- This gear turns one of the two screws that set the roll gap of a jeweller's mill. Each mill has two, so 4,000 a year.
- The screw has a pitch of 1.5 mm. It ends in a 6.97 mm square, 9.8 mm high, above a shoulder. An M4 screw and a 9 mm washer go on top.
- An idler drives the gear: module 1, 20 teeth, 20°, 10 mm wide. Its axis is 37 mm away, and its lower face lies 0.2 mm below the shoulder.
- Torque is up to 12 N m, by hand and slow.
- To level the rolls, the user lifts this gear off, turns the screw alone and puts the gear back. The rolls must come level to within 0.03 mm.
- It sits in the open on a workshop bench, lightly oiled.

A 37 mm centre distance with a 20-tooth idler gives 54 teeth, 56 mm over the tips. That number also helps with levelling. A quarter turn on the square is 13.5 teeth, so the gear can go back on at every half tooth. The step is 1.5/108 = 0.014 mm.

At 12 N m the tooth force is 12/0.027 = 444 N. Over a 10 mm face, with a form factor of 0.41, that is about 110 MPa at the root. Plain C45 carries it without hardening. The 10 mm thickness stands 0.2 mm above the square, so the washer clamps the gear.

I leave the disc solid: lightening it would cost another operation and gain nothing here. It is turned, broached for the square, hobbed, tumbled and blackened. Chamfers of 0.8 mm on the rims suit a gear that is picked up by hand.

The model, in CadQuery:

```python
"""Adjuster gear."""

from math import acos, cos, pi, radians, sin, sqrt, tan
import cadquery as cq

ADJUSTER = (1, 54, 0, 0.1)
GEAR_T = 10
GEAR_SQUARE = 7


def tip_d(module, teeth, shift, backlash):
    return module * (teeth + 2 + 2 * shift)


def polar(r, angle):
    return r * cos(angle), r * sin(angle)


def tooth_gaps(module, teeth, shift, backlash):
    """Involute gaps at 20 degrees, with a tooth on +x."""
    pressure, pitch = radians(20), module * teeth / 2
    base, root, out = pitch * cos(pressure), pitch + module * (shift - 1.25), pitch + module * (shift + 1.1)
    fillet = 0.42 * module

    def flank_turn(r):
        roll = acos(base / r)
        return (module * (pi / 2 - 2 * shift * tan(pressure)) + backlash) / (2 * pitch) + tan(roll) - roll - tan(pressure) + pressure

    # The root fillet touches the flank at radius start, on a normal tangent to the base circle
    start = sqrt(base**2 + (sqrt((root + fillet) ** 2 - base**2) - fillet) ** 2)
    normal_turn = flank_turn(start) + acos(base / start)
    center_turn = normal_turn - acos(base / (root + fillet))
    center_x, center_y = polar(root + fillet, center_turn)
    mid_x, mid_y = polar(fillet, (center_turn + normal_turn) / 2 + 3 * pi / 4)
    fillet_x, fillet_y = center_x + mid_x, center_y + mid_y
    root_x, root_y = polar(root, center_turn)

    radii = [start + (out - start) * (k / 5) ** 1.5 for k in range(6)]
    side = [polar(r, flank_turn(r)) for r in radii]
    other_side = [(x, -y) for x, y in reversed(side)]
    gap = (
        cq.Workplane("XY")
        .moveTo(root_x, -root_y)
        .threePointArc((root, 0), (root_x, root_y))
        .threePointArc((fillet_x, fillet_y), side[0])
        .spline(side[1:], includeCurrent=True)
        .lineTo(out + module, 0)
        .lineTo(*other_side[0])
        .spline(other_side[1:], includeCurrent=True)
        .threePointArc((fillet_x, -fillet_y), (root_x, -root_y))
        .close()
        .extrude(GEAR_T)
        .val()
    )
    return (
        cq.Workplane("XY")
        .polarArray(0, 180 / teeth, 360, teeth)
        .eachpoint(lambda loc: gap.moved(loc))
    )


tip = tip_d(*ADJUSTER)
gear = (
    cq.Workplane("XY")
    .circle(tip / 2)
    .extrude(GEAR_T)
    .edges("%CIRCLE")
    .chamfer(0.8)
    .faces(">Z")
    .workplane()
    .rect(GEAR_SQUARE, GEAR_SQUARE)
    .cutThruAll()
    .cut(tooth_gaps(*ADJUSTER))
)

result = gear
```
